- What the fingers hold on a small lock key.
- Datum: the key's tip, with z along the blade.
- Metal bow: 3 mm thick, 19 mm wide, from z = 27 to 45, with rounded corners and a 7 mm hole at z = 37. The blade below it is 6 mm wide.
- With the key in, the lock's outer face is at z = 22.6, and the grip must not rub on it.
- A key ring has to pass through.
- Load: 1.5 N m from thumb and finger, and years in a pocket with other keys.
- 100,000 a year.

PP moulded over the bow needs no fitting and can't work loose: the plastic closes round the metal and runs through its 7 mm hole. PP is also tough enough for pockets and drops.

The grip is 22.6 mm wide, and 19.6 mm of that is flat between the rounded edges, so 1.5 N m takes a couple of at least 77 N between thumb and finger. It is 6.5 mm thick, which puts 1.75 mm on each flat of the bow. The bow's edges get 1.8 mm, so the wall is nearly even, except at the bow's two lower corners, where the grip's larger radius thins it to 1.2 mm. Corners of 7 mm and edges of 1.5 mm keep it smooth in the hand.

Its lower end is at z = 25.2, 2.6 mm clear of the lock's face.

The ring goes through a 4.5 mm hole in the middle of the bow's own, which leaves a plastic bush 1.25 mm thick that joins both sides. The mould parts in the middle of the thickness, where the key lies.

The model, in CadQuery:

```python
"""Key grip."""

import cadquery as cq

BLADE_W = 6
BLADE_T = 3
BLADE_L = 27
BOW_W, BOW_L, BOW_HOLE, BOW_HOLE_AT = 19, 18, 7, 37
GRIP_T, GRIP_WALL, GRIP_CORNER, GRIP_EDGE, GRIP_HOLE = 6.5, 1.8, 7, 1.5, 4.5


def key_blank():
    """Blade and bow along +z, from the tip."""
    side = [(BLADE_W / 2, 0, BLADE_W / 4), (BLADE_W / 2, BLADE_L, BLADE_W / 3), (BOW_W / 2, BLADE_L, BOW_W / 5), (BOW_W / 2, BLADE_L + BOW_L, BOW_W / 3)]
    corners = side + [(-x, y, r) for x, y, r in side[::-1]]
    blank = (
        cq.Workplane("XZ")
        .polyline([(x, y) for x, y, _ in corners])
        .close()
        .moveTo(0, BOW_HOLE_AT)
        .circle(BOW_HOLE / 2)
        .extrude(BLADE_T / 2, both=True)
    )
    for x, y, r in corners:
        blank = blank.edges("|Y").edges(cq.selectors.NearestToPointSelector((x, 0, y))).fillet(r)
    return blank


grip = (
    cq.Workplane("XZ")
    .center(0, BLADE_L + BOW_L / 2)
    .rect(BOW_W + 2 * GRIP_WALL, BOW_L + 2 * GRIP_WALL)
    .extrude(GRIP_T / 2, both=True)
    .edges("|Y")
    .fillet(GRIP_CORNER)
    .faces("|Y")
    .edges()
    .fillet(GRIP_EDGE)
)
hole = cq.Workplane("XZ", origin=(0, 0, BOW_HOLE_AT)).circle(GRIP_HOLE / 2).extrude(GRIP_T, both=True)

result = grip.cut(hole).cut(key_blank())
```
